- Covers the stitching of a strap on the outside of a hard upper-arm frame, so that thread isn't rubbed through.
- Datum: the arm's axis, with heights from the shoulder joint and distances round the arm from straight outward, positive to the front.
- The stitches pass through eight 1.5 mm holes, 24 to 28 mm round and 118 to 136 mm down.
- The frame has a raised field of 59.5 mm radius with corners (-32, -76), (52, -76), (18, -219), (-31, -219). A recess with its floor at 57.5 mm radius will be cut to suit this part; leave at least 5 mm of field round it.
- The sleeve of a lab coat may drag over it.
- Make 5 a year.

The stitches lie well forward and fairly high, while the field narrows downward, so the plate does the same. Its corners are (-25, -91), (42, -91), (13, -211) and (-22, -211), rounded 14 to 20 mm. At the lowest stitches its front edge is at 31 mm, about 2 mm past the holes, and the field keeps a border of about 6 mm at its narrowest.

It is sintered in PA12 and dyed red; a mould for five would cost more than the parts. The inside is curved to 57.5 mm, like the floor of the recess, so that it can be bonded there with epoxy. The thread lies on that floor and stands about 0.5 mm off it, or 1 mm where it is sewn over twice: with a plain inside, the plate would rock on the stitches instead of bedding on the floor. So its inside has a pocket 1.2 mm deep, from 23 to 29 mm round and from 117 to 137 mm down, which clears the doubled thread by 0.2 mm and leaves 1 mm of wall where it lies behind the shallow field.

At 3 mm thick it sits 2 mm deep and stands 1 mm proud. The outer edge is rounded 1.5 mm so that cloth slides over that step. A shallow field, 0.8 mm deep, is sunk 6 mm inside the edge and leaves 2.2 mm of wall away from the pocket.

CAD program (build123d, mm):

```python
"""Red plate."""

import math
from build123d import *

FAR = 1000
SHELL = 2.5
ARM_R = 50
ARM_PAD_T = 4
FRAME_R = ARM_R + ARM_PAD_T
RED_T = 3
RED_SEAT = 1
RED_PLATE = ((-25, -91, 14), (42, -91, 20), (13, -211, 16), (-22, -211, 16))
POCKET, POCKET_DEPTH = ((23, -117, 0), (29, -117, 0), (29, -137, 0), (23, -137, 0)), 1.2  # room for the strap's stitches, whose thread stands up to 1 mm off the recess's floor


def drum(radius):
    """A long cylinder about z, with its seam at -x."""
    return Solid.make_cylinder(radius, 2 * FAR, Plane((0, 0, -FAR), x_dir=(-1, 0, 0), z_dir=(0, 0, 1)))


def outline(corners):
    """A flat face through corners (x, y, radius)."""
    with BuildSketch() as flat:
        with BuildLine():
            Polyline([c[:2] for c in corners], close=True)
        make_face()
        for x, y, radius in corners:
            if radius:
                fillet(flat.vertices().sort_by_distance((x, y, 0))[0], radius)
    return flat.face()


def inset(corners, by):
    """The corners of an outline that lies further in."""
    points = [Vector(c[:2]) for c in corners]
    turn = math.copysign(1, sum(a.cross(b).Z for a, b in zip(points, points[1:] + points[:1])))
    out = []
    for before, p, after, corner in zip(points[-1:] + points, points, points[1:] + points[:1], corners):
        n0, n1 = (Vector(-d.Y, d.X).normalized() * turn for d in (p - before, after - p))
        q = p + (n0 + n1) * (by / (1 + n0.dot(n1)))
        out.append((q.X, q.Y, max(corner[2] - by, 0)))
    return out


def curved(corners, inner, outer, laid):
    """An outline bent round the z axis at the radius laid, facing +x, between two radii; its edges are square to it."""
    edges = outline(corners).outer_wire().order_edges()
    near = 0.9 * inner * math.cos(max(abs(c[0]) for c in corners) / laid)
    ends = [Wire([Edge.make_spline([Vector(x, x * math.tan(p.X / laid), p.Y) for p in e.positions([k / 6 for k in range(7)])], parameters=list(range(7))) for e in edges]) for x in (near, outer + 1)]
    with BuildPart() as patch:
        add(Solid.make_loft(ends, ruled=True))
        add(drum(outer), mode=Mode.INTERSECT)
        add(drum(inner), mode=Mode.SUBTRACT)
    return patch.part


FRAME_OUT = FRAME_R + SHELL
RED_R = FRAME_OUT + RED_SEAT

with BuildPart() as plate:
    add(curved(RED_PLATE, RED_R, RED_R + RED_T, RED_R))
    fillet(plate.faces().filter_by(GeomType.CYLINDER).sort_by(Axis.X)[-1].edges(), RED_T / 2)
    add(curved(inset(RED_PLATE, 6), RED_R + RED_T - 0.8, RED_R + RED_T + 1, RED_R), mode=Mode.SUBTRACT)
    add(curved(POCKET, RED_R - 1, RED_R + POCKET_DEPTH, RED_R), mode=Mode.SUBTRACT)

result = plate.part
```
